Some oil vapour from a diffusion pump's top jet strays upward toward the user's chamber. A water-cooled cap over the jet has to catch it.

Heights are from the cap's seat, a 27 mm hexagon on the pump's axis.
- A boss of 10 diameter stands 2.6 above the seat, with a 15 mm washer screwed on it. The cap must stay loose under the washer. The seat rises 3 mm when hot and tilts the cap by nearly 1°.
- The jet below has its top at -25, and its skirt ends at radius 62, height -58. No straight path may lead upward from that edge past the cap.
- A 12.7 mm copper water tube lies on top. It makes a half circle of radius 30 about the axis, and its legs leave side by side.
- The pump's bore is 448.8; at least 1,300 cm² must stay open round the cap, the tube's legs not counted.
- Vacuum and silicone oil vapour; water enters at 15 to 25 °C.
- 150 a year.

The cap should be cold right out to its rim, yet water touches only its top. Copper carries the heat across, some 24 times better than stainless, and brazes to the tube. I spin it from 2 mm sheet as a flat top with a flared skirt, which comes off its block easily. It is nickel-plated.

The flat reaches a radius of about 59. The whole half circle of tube lies on it, with about 50 mm of each leg, so some 195 mm of tube is in contact.

The skirt ends at a radius of 91 and 6 mm below the jet's edge. Even vapour that leaves that edge level strikes the cap. The space left in the bore is π (22.44² - 9.1²) = 1,320 cm², just above the limit, so the skirt could not be much wider.

The centre hole is 12 for the 10 mm boss. With 1 mm all round, and 0.6 between the 2 mm sheet and the washer, the cap can tilt as its seat rises.

CAD program (build123d, mm):

```python
"""Cold cap. z = 0 is the middle of the flat top's sheet, 1 above the seat."""

from build123d import *

JET_T = 2
JET_FILLET = 5
PEG_HOLE = 5.5
BOSS_D = 10


def folded(middle, t, radius=None):
    """The section of a sheet along its middle line; bends have one thickness inside unless said."""
    with BuildSketch() as section:
        with BuildLine():
            FilletPolyline(middle, radius=radius or 1.5 * t)
        trace(line_width=t)
    return section.sketch


COLD_LINE = [(BOSS_D / 2 + 1, 0), (62, 0), (90, -65)]
middle = COLD_LINE
pegs = ()

with BuildPart() as piece:
    with BuildSketch(Plane.XZ):
        add(folded(middle, JET_T, JET_FILLET))
    revolve()
    for at in pegs:
        with Locations(at):
            Hole(PEG_HOLE / 2, JET_T)

result = piece.part
```
